- Carries a belt's return pulley at either end of a telescopic arm. At one end it is fixed; at the other it is moved to tension the belt.
- Pulley: 24.3 mm in diameter, 21 mm long. The belt, 20 mm wide and 1.5 mm thick outside the pulley, passes on the side toward the arm's end plate.
- Pulley bearings and spacers fill 23.8 mm on an 8 mm pin that does not turn.
- Pin axis: 37 mm from the end plate when fixed, 53 mm at the tensioned end.
- End plate: 10 mm thick, with a 5.5 mm hole under the pulley's middle and two 6.05 mm holes 7.5 mm to one side of it, 17 mm apart along the pin.
- The arm's wall is 19 mm from the pin's axis, on the same side as those two holes.
- Load: up to 1.2 kN toward the other pulley.
- Quantity: 1,200 a year.

One fork serves both ends. Its base has a central M5 thread for the screw that holds or draws it, and two pressed 6 mm pins that slide in the end plate and stop it turning. The pins sit to one side, so a spanner reaches the lock nut from the other.

The slot is 24 mm wide, which leaves the 23.8 mm stack 0.2 mm of play. Its floor is 16 mm from the pin. Pulley and belt reach 13.6 mm, so the belt clears it by 2.4 mm.

Each lug is 5 mm thick and 26 mm wide. At the pin's hole it keeps 5 x 18 = 90 mm², and half the load gives 7 MPa. The base is 21 mm thick, for a long thread in aluminium and a long grip on the pins.

The fork is milled from 6061 bar and slotted. The pin's hole is reamed through both lugs at once, so the pulley runs square.

The model, in FreeCAD:

```python
"""Return fork."""

import FreeCAD as App
import Part
from FreeCAD import Vector

O = Vector(0, 0, 0)
Y = Vector(0, 1, 0)
Z = Vector(0, 0, 1)
LEAD_IN = 0.5
DOWEL_PRESS = 0.02

FORK_W, FORK_D, FORK_SLOT, FORK_BASE, FORK_PIN, FORK_H = 26, 34, 24, 21, 37, 47
FORK_GUIDES = [Vector(-7.5, y, 0) for y in (-8.5, 8.5)]  # one screw draws the fork; two pins guide it, clear of the lock nut's spanner


def cuboid(x0, x1, y0, y1, z0, z1):
    return Part.makeBox(x1 - x0, y1 - y0, z1 - z0, Vector(x0, y0, z0))


def drill(point, way, d, depth):
    """A plain hole; way points out of the face."""
    return Part.makeCylinder(d / 2, depth, point, -way)


def seat(point, way, d, depth):
    """A reamed or bored hole with its lead-in."""
    lead_in = Part.makeCone(d / 2 + LEAD_IN, d / 2, LEAD_IN, point, -way)
    return lead_in.fuse(drill(point - way * LEAD_IN, way, d, depth - LEAD_IN))


fork = cuboid(-FORK_W / 2, FORK_W / 2, -FORK_D / 2, FORK_D / 2, 0, FORK_H)
top_corners = [
    e for e in fork.Edges
    if abs(e.CenterOfMass.z - FORK_H) < 0.001 and abs(abs(e.CenterOfMass.x) - FORK_W / 2) < 0.001
]
fork = fork.makeFillet(6, top_corners)
fork = fork.cut(cuboid(-FORK_W, FORK_W, -FORK_SLOT / 2, FORK_SLOT / 2, FORK_BASE, FORK_H + 1))
fork = fork.cut(seat(Vector(0, FORK_D / 2, FORK_PIN), Y, 8 - DOWEL_PRESS, FORK_D))
fork = fork.cut(drill(O, -Z, 5, FORK_BASE))
for guide in FORK_GUIDES:
    fork = fork.cut(seat(guide, -Z, 6 - DOWEL_PRESS, FORK_BASE))

result = fork.removeSplitter()
Part.show(result)
```
